- Left half of a walking toy's gearbox, which also carries the left legs' fixed pivots.
- Datum: crank axis at the middle plane; x forward, z up, y outward.
- The right half meets it at y 0, with 2.6 x 8 screws from the right at (x, z) (-59, 1), (-26.5, 18), (-73, 22) and (19.5, 5).
- Motor: axis (-39.5, 0), can 20.1 mm, 15.1 over flats, rear at y 15 with tags behind. Gear pins, 2 mm, ending at y 2.5: (-28.5, 0) and (-17.2, 0); their gears end at y -7.1 and -4.1. Crank journal: 7.2 mm.
- Hind leg: turns about (-84, 7), bores 8.2 mm from y 20 to 30 and 6.6 mm to y 53, where a 2.6 x 8 screw with a 7 mm flange, driven into the post's end, keeps it on. Front leg: a 6.65 mm slot slides at (-11, 18), y 30 to 32.
- The body holds it in 7.65 mm sockets from y 22.5, at the first two screws, and holds the end of its post at (-11, 18) in a 6.6 mm socket from y 32.5.
- An upright 4 mm pin turns at x -84, y 0, from z 20.5 to 30.2.
- A connecting rod moves beside it, from y 19.3 outward. It runs from the crank's 3 mm throw to the hind leg's pin at (-84, 25), and its arm up to (6, 24) works the neck.
- Hind foot: 5 N walking, 55 N worst, at y 64. The body backs the leg after 0.3 mm.
- 100,000 a year.

Gear centres and leg pivots all refer to one crank, so one moulding holds them all, with no stack of brackets. It is injection moulded in ABS, which stays flat and takes tapping screws.

A tub with 1.5 mm walls, 18.5 mm deep, covers motor and gears. Six ribs cradle the motor, and a window lets its tags out. A shallow ribbed spine, 5 mm deep, runs back to the hip and leaves the space beside it free.

The hip post steps from 8 to 6.4 mm at y 30. Walking gives 5 x 34 / 25 = 7 MPa at the step. A 55 N push would give about 75 MPa, more than ABS holds, so there the post depends on the body's backing and must be tested. A gusset and ribs spread the load at its root.

Two screw towers run on to y 26 as plugs for the body's sockets. Posts and towers are cored, to limit sink marks.

The model, in FreeCAD:

```python
"""Gearbox left. The crank axis lies at x 42, y 71, with y up. It is drawn with z outward and mirrored at the end, so -z is outward in the result."""

import math
import FreeCAD as App
import Part
from FreeCAD import Vector

RIB = 1.4
DRAFT, PANEL_DRAFT = 0.5, 1  # degrees, on ribs and bosses, and on the edges of panels
SPIGOT = 1.2  # each boss enters its well's foot
SCREW_PILOT, SCREW_BOSS, SCREW_WELL = 2.1, 5.2, 5.15
CRANK, HIP, LEVER = (42, 71), (-42, 78), 18  # the front legs' guides and the hind legs' levers stand LEVER above
GUIDE_BACK = 11  # the guides stand behind the crank, clear of the rod that works the neck
PIN_D = 2
GEAR_PIN = 20
MODULE = 0.5
MESH_PLAY = 0.04
LAST_MODULE = 0.7
PINION_T, WHEEL_T, SMALL_T, OUTPUT_T = 8, 36, 9, 40
WHEEL_W = 2.5
SMALL_W = 4.8
GEAR2_X = CRANK[0] - LAST_MODULE * (SMALL_T + OUTPUT_T) / 2 - MESH_PLAY
GEAR1_X = GEAR2_X - MODULE * (SMALL_T + WHEEL_T) / 2 - MESH_PLAY
MOTOR_X = GEAR1_X - MODULE * (PINION_T + WHEEL_T) / 2 - MESH_PLAY
GEAR1_Y = 14.4
GEAR2_Y = 11.4
MOTOR_Y = 10
CASE_WALL, CASE_R, CASE_NOSE_R, CASE_Y, SPINE_Y, SPINE_TOP = 1.5, 12.8, 16.6, 18.5, 5, 101.2
CORNER = 0.01  # radius of the tub's two inward corners at its open side; the draft widens it
CASE_SPINE = ((-49, 71), (-19, 67.8), (10, 67.8), (35, 80), (32, 90), (22, 93.2), (-23, 93.2), (-27, 97.2), (-31.5, 97.2), (-32.5, SPINE_TOP), (-51.5, SPINE_TOP), (-51.5, 92))
CASE_SCREWS = ((-17, 72, 26), (15.5, 89, 26), (-31, 93, 19), (61.5, 76, 6))  # x, y, how far the tower reaches outward; the first two are the seats, the third guides the rods
TOWER_SEAMS = (-90, 90, 90, 195)  # degrees, toward the wall that each tower runs into
TOWER_D = 7.8
HIP_D = 8
JOURNAL_D = 7.2
JOURNAL_Y = 15.4
LOBE_Y = (18.8, 30.1)
AXLE_D, AXLE_END, HIP_SHUT = 6.4, 53.4, 42  # the hind leg's axle runs out into the leg, to 11 from the foot's plane; its two core pins meet at HIP_SHUT
GUIDE, GUIDE_D, GUIDE_END = (CRANK[0] - GUIDE_BACK, CRANK[1] + LEVER), 6.4, 34.8
RUN = 0.2  # running clearance on a diameter
YOKE_PIN = 4
WIRE_D, WIRE_POSTS = 1, (MOTOR_X, 89.5, 2.6, 14.5)  # two posts hold the motor's wires off the left rod: x, y, diameter, how far they reach outward
MOTOR_D = 20.1
MOTOR_FLATS = 15.1
MOTOR_L = 25


def sin(degrees):
    return math.sin(math.radians(degrees))


def cos(degrees):
    return math.cos(math.radians(degrees))


def tan(degrees):
    return math.tan(math.radians(degrees))


def step(point, way, length):
    return point[0] + length * cos(way), point[1] + length * sin(way)


def grown(points, by):
    """The corners of a polygon whose sides are moved out."""
    sides = [(b[0] - a[0], b[1] - a[1]) for a, b in zip((points[-1], *points), (*points, points[0]))]
    turn = math.copysign(1, sum(a[0] * b[1] - a[1] * b[0] for a, b in zip(points, (*points[1:], points[0]))))
    out = [Vector(v, -u, 0).normalize() * turn for u, v in sides]
    return [Vector(p[0], p[1], 0) + (a + b) * (by / (1 + a.dot(b))) for p, a, b in zip(points, out, out[1:])]


def slab(points, a, b, draft=DRAFT, grow=0):
    """A polygon drawn at depth a and run to depth b, widening by the draft."""
    near, far = ([p + Vector(0, 0, depth) for p in grown(points, grow + abs(depth - a) * tan(draft))] for depth in (a, b))
    walls = [(near[i - 1], near[i], far[i], far[i - 1]) for i in range(len(points))]
    return Part.Solid(Part.Shell([Part.Face(Part.makePolygon([*corners, corners[0]])) for corners in (near, far, *walls)]))


def post(at, d, a, b, draft=DRAFT, seam=0):
    """A boss or hole of diameter d at depth a, widening by the draft toward depth b."""
    low, high = d / 2, d / 2 + abs(b - a) * tan(draft)
    if a > b:
        a, b, low, high = b, a, high, low
    base = Vector(at[0], at[1], a)
    if not draft:
        return Part.makeCylinder(low, b - a, base)
    cone = Part.makeCone(low, high, b - a, base)
    return cone.rotated(base, Vector(0, 0, 1), seam) if seam else cone


def lead_in(at, d, mouth, way, size=0.3):
    """The chamfer at the mouth of a hole that runs that way (1 or -1)."""
    return post(at, d - 0.2, mouth + way * (size + 0.1), mouth - way * 0.1, 45)


def square(u0, u1, v0, v1):
    return (u0, v0), (u1, v0), (u1, v1), (u0, v1)


def web(at, way, start, end, thick=RIB):
    """The outline of a rib that runs away from a point."""
    return [step(step(at, way, length), way + 90, across) for length, across in square(start, end, -thick / 2, thick / 2)]


def axle(at):
    """The hind leg's axle, from the post's step outward."""
    stub = post(at, AXLE_D, LOBE_Y[1], AXLE_END, -DRAFT)
    return stub.makeChamfer(0.3, [e for e in stub.Edges if e.BoundBox.ZMin > AXLE_END - 0.01])


def motor_bed(height, play=0):
    half = MOTOR_FLATS / 2 + play
    flats = slab(square(MOTOR_X - half, MOTOR_X + half, CRANK[1] - MOTOR_D / 2 - 1, CRANK[1] + MOTOR_D / 2 + 1), 0, height, -DRAFT)
    return post((MOTOR_X, CRANK[1]), MOTOR_D + 2 * play, 0, height, -DRAFT).common(flats)


def tub(under=0):
    height = CASE_Y - under
    r, nose_r = CASE_R - under + CORNER, CASE_NOSE_R - under + CORNER
    turn = math.degrees(math.asin(r / nose_r))
    corner_x = CRANK[0] - nose_r * cos(turn)
    sections = []
    for z, inset in ((0, CORNER), (height, CORNER + height * tan(PANEL_DRAFT))):
        arcs = [
            [Vector(*step(center, way, radius), z) for way in ways]
            for center, radius, ways in (
                ((MOTOR_X, CRANK[1]), r - inset, (90, 180, 270)),
                ((corner_x, CRANK[1] - r), inset, (90, (90 + turn) / 2, turn)),
                (CRANK, nose_r - inset, (turn - 180, 0, 180 - turn)),
                ((corner_x, CRANK[1] + r), inset, (-turn, -(90 + turn) / 2, -90)),
            )
        ]
        end, lower, nose, upper = (Part.Arc(*points).toShape() for points in arcs)
        bottom, top = Part.makeLine(arcs[0][2], arcs[1][0]), Part.makeLine(arcs[3][2], arcs[0][0])
        sections.append(Part.Wire([end, bottom, lower, nose, upper, top]))
    return Part.makeLoft(sections, True, True)


def motor_window():
    """For the motor's tags and leads."""
    return slab(square(MOTOR_X - 4.2, MOTOR_X + 4.2, CRANK[1] - 8, CRANK[1] + CASE_R + 1), MOTOR_L - MOTOR_Y - 0.3, 40)


def case_half():
    """A tub for motor and gears, and a spine that runs back to the hips. Drawn as a right half."""
    z, floor, web_floor = CRANK[1], CASE_Y - CASE_WALL, SPINE_Y - CASE_WALL
    motor, (nose_x, nose_z, _) = (MOTOR_X, z), CASE_SCREWS[-1]
    motor_end = MOTOR_L - MOTOR_Y

    case = slab(CASE_SPINE, 0, SPINE_Y, -DRAFT).cut(slab(CASE_SPINE, 0, web_floor, -DRAFT, -CASE_WALL))
    case = case.multiFuse([tub(), slab(web((nose_x, nose_z), 195, 0, 5.5, 3), 0, SPINE_Y, -DRAFT), slab(web(GUIDE, bearing(GUIDE, CRANK), 0, 6, 3), 0, floor, -DRAFT)])
    case = case.cut(tub(CASE_WALL))

    solids, holes = [], []
    cradle, bed = tub(CASE_WALL / 2), motor_bed(motor_end + 0.05, 0.12)
    for way in (68, 112, 160, -160, -112, -68):
        rib = slab(web(motor, way, 8 if abs(way) < 150 else 5.6, CASE_R + 2), 0, floor)
        solids += rib.common(cradle).cut(bed).Solids
    solids += [post((x, v), TOWER_D, 0, width, -DRAFT, seam) for (x, v, width), seam in zip(CASE_SCREWS, TOWER_SEAMS)]
    solids += [post(HIP, HIP_D + 2.4, 0, 19.7, -PANEL_DRAFT, 104), post(HIP, HIP_D, 19.7, LOBE_Y[1], -DRAFT), axle(HIP), post(CRANK, JOURNAL_D + 3, JOURNAL_Y + 0.1, floor)]
    solids += [post(GUIDE, GUIDE_D, GUIDE_END - 0.8, 0), post(GUIDE, GUIDE_D, GUIDE_END - 0.8, GUIDE_END, -30)]
    solids.append(slab(square(CASE_SPINE[-1][0] + 1, CASE_SCREWS[2][0] - 3, 92, 93.5), 0, web_floor))  # lower bearing of the yoke
    solids += [slab(web(HIP, bearing(HIP, end), 0, math.dist(HIP, end), 1.2), 0, web_floor) for end in (CASE_SCREWS[0][:2], (HIP[0] - 3.5, 92.5))]  # ribs from the hip
    slope = [Vector(HIP[0] - 2, HIP[1] + 20 + along, SPINE_Y + 0.85 * up) for along, up in ((2, -2), (-20, 20), (2, 20), (2, -2))]
    solids.append(slab(web(HIP, 90, 0, 20), CASE_Y, web_floor).cut(Part.Face(Part.makePolygon(slope)).extrude(Vector(4, 0, 0))))  # and its gusset

    for x, face in ((GEAR1_X, GEAR1_Y), (GEAR2_X, GEAR2_Y)):  # posts for the gears' pins
        tip, pin_end = WHEEL_W + SMALL_W - face + 0.15, GEAR_PIN - floor - 0.3
        solids.append(post((x, z), 4.1, tip, floor))
        holes += [post((x, z), PIN_D + 0.15, tip, pin_end, -DRAFT), lead_in((x, z), PIN_D + 0.15, tip, 1, 0.2), post((x, z), 2, pin_end + 1.5, CASE_Y)]
    for x, v, _ in CASE_SCREWS:
        solids.append(post((x, v), SCREW_BOSS, 0, -SPIGOT, -3))
        holes += [post((x, v), SCREW_PILOT + 0.05, -SPIGOT, 8, -DRAFT), post((x, v), SCREW_WELL - 0.3, 6.2, 40)]
    holes.append(post(HIP, 4.8, LOBE_Y[1] - 2, 0))
    holes += [post(HIP, SCREW_PILOT - 0.1, HIP_SHUT, end) for end in (0, AXLE_END)]
    holes += [post(GUIDE, 3, GUIDE_END / 2, end) for end in (0, GUIDE_END)]
    holes += [post(CRANK, JOURNAL_D + 0.15, 0, 40, 0), lead_in(CRANK, JOURNAL_D + 0.15, CASE_Y, -1)]
    holes.append(Part.makeCylinder((YOKE_PIN + RUN) / 2, 103 - 91, Vector(HIP[0], 103, 0), Vector(0, -1, 0)))
    x, v, d, high = WIRE_POSTS
    solids += [post((x + side * (d + WIRE_D) / 2, v), d, web_floor, high, -DRAFT) for side in (1, -1)]
    holes.append(motor_window())
    return case.multiFuse(solids).cut(holes).removeSplitter()


def bearing(a, b):
    return math.degrees(math.atan2(b[1] - a[1], b[0] - a[0]))


result = case_half().mirror(Vector(0, 0, 0), Vector(0, 0, 1))
Part.show(result)
```
